To keep a fireplace bellows shut on its hook, something must hold its two handles together, come free by hand, and stay attached to the lower handle while the bellows is pumped. Where it sits, 38 mm from the handles' round ends, each handle is 42 mm wide and 12 mm thick with lightly rounded edges. They lie 6 mm apart, so the pair is 30 mm high. Two layers of a hanging strip, 1.6 mm together, already lie under the lower handle there. No spring opens the handles; only the push of the folded side wall, the 500 g product's own weight and handling act on it. The stored product may be 50 mm thick, and 30,000 are made a year.

A closed ring of faux leather does this without a buckle or a stud. It is a die-cut strip, 15 mm wide and 0.8 mm thick. Its ends lap by 13 mm under the lower handle, where one tack through the lap closes the ring and keeps it on the product.

The length is the choice that matters. The handles measure 2 x (42 + 30) = 144 mm round, and the ring is about 160 mm round inside. The slack lets the user twist it back over the round ends. It also lets the handles part by about 8 mm when strapped, which is harmless in storage. A tighter ring would hold them closer but be harder to slip off, so the fit should be tried by hand.

The ring rises about 5 mm above the upper handle, well inside the thickness allowed.

The part in FreeCAD (millimetres):

```python
"""Strap."""

import math

import FreeCAD as App
import Part
from FreeCAD import Vector

HIDE = 0.8
STRAP_W = 15
LAP = 6.5
LAYER = HIDE + 0.04
LAYERS = [-HIDE / 2 - n * LAYER for n in range(4)]
STRAP_PATH = [(-LAP, LAYERS[2], 0), (33, LAYERS[2], 16), (28, 28, 16), (0, 38.5, 45), (-28, 28, 16), (-33, LAYERS[3], 17), (LAP, LAYERS[3], 0)]


def rounded(corners):
    """A line through corners (x, y, radius)."""
    points = [Vector(x, 0, y) for x, y, _ in corners]
    edges = []
    last = points[0]
    for before, corner, after, (_, _, radius) in zip(points, points[1:], points[2:], corners[1:]):
        back = (before - corner).normalize()
        ahead = (after - corner).normalize()
        half = back.getAngle(ahead) / 2
        setback = radius / math.tan(half)
        start = corner + back * setback
        end = corner + ahead * setback
        middle = corner + (back + ahead).normalize() * (radius / math.sin(half) - radius)
        edges.append(Part.LineSegment(last, start).toShape())
        edges.append(Part.Arc(start, middle, end).toShape())
        last = end
    edges.append(Part.LineSegment(last, points[-1]).toShape())
    return Part.Wire(edges)


line = rounded(STRAP_PATH)

section = Part.makePolygon([
    Vector(-LAP, -STRAP_W / 2, LAYERS[2] - HIDE / 2),
    Vector(-LAP, STRAP_W / 2, LAYERS[2] - HIDE / 2),
    Vector(-LAP, STRAP_W / 2, LAYERS[2] + HIDE / 2),
    Vector(-LAP, -STRAP_W / 2, LAYERS[2] + HIDE / 2),
    Vector(-LAP, -STRAP_W / 2, LAYERS[2] - HIDE / 2),
])

result = line.makePipeShell([section], True, False).removeSplitter()
Part.show(result)
```
